The filler cap of a 20 L spray tank needs a seal that untrained users can close by hand. 600 a year, plus spares.

- Tank neck: a moulded plastic rim, flat from 90 mm to 98 mm in diameter and not perfectly even. Its 90 mm opening must stay clear for filling.
- Cap: a flat ceiling inside a bore of 101.8 mm. The cap's thread has a relief groove that begins 3 mm under the ceiling.
- A hand gives about 2.5 N m, which presses the cap on the rim with roughly 100 N.
- The tank is vented, so the liquid presses with no more than 0.05 bar as it sloshes.
- The seal must stay in the cap when the cap comes off, and be replaceable without tools or glue.
- Water, fertiliser and crop chemicals.

With only 100 N to spread over the rim, the seal has to be soft. The flat rim measures π x (49² - 45²) = 1,180 mm², so it gets 0.085 MPa. That is about 17 times the liquid's 0.005 MPa, but too little to make solid rubber follow an uneven moulding. Closed-cell polyethylene foam gives way by about a third under it, doesn't soak up liquid, and stands crop chemicals well.

It is a flat ring, so it is die-cut from 3 mm sheet. That thickness sinks by about 0.9 mm, enough to swallow the rim's unevenness, and ends just where the thread's relief begins.

The outside is 103 mm, 1.2 mm over the cap's bore. A die cuts foam of this size to about ±0.5 mm, so with a press of only 0.2 mm some rings would be up to 0.3 mm smaller than the bore and drop out when the cap comes off. At 103 mm the ring is 0.7 to 1.7 mm over the bore, stays in by its press and still comes out with a fingernail. The inside is cut to 91 mm and closes to about 90 mm as the ring is pressed in. That is flush with the opening, so the whole rim bears on foam and nothing hangs into the filler.

CAD program (OpenSCAD, mm):

```openscad
// Cap gasket. Closed-cell polyethylene foam; 100 N, or 2.5 N m on the cap, sinks the neck's rim 30 % into it.

$fn = 256;

NECK_ROOT = 101;
NECK_MOUTH = 90;
NECK_PLAY = 0.4;
GASKET_T = 3;
GASKET_D = NECK_ROOT + 2 * NECK_PLAY + 1.2;            // over the cap's bore by more than the die's scatter
GASKET_BORE = NECK_MOUTH + 1;                          // closes to the neck's mouth as the ring is pressed in

module cap_gasket_outline() {
    difference() {
        circle(d = GASKET_D);
        circle(d = GASKET_BORE);
    }
}

linear_extrude(GASKET_T)
    cap_gasket_outline();
```
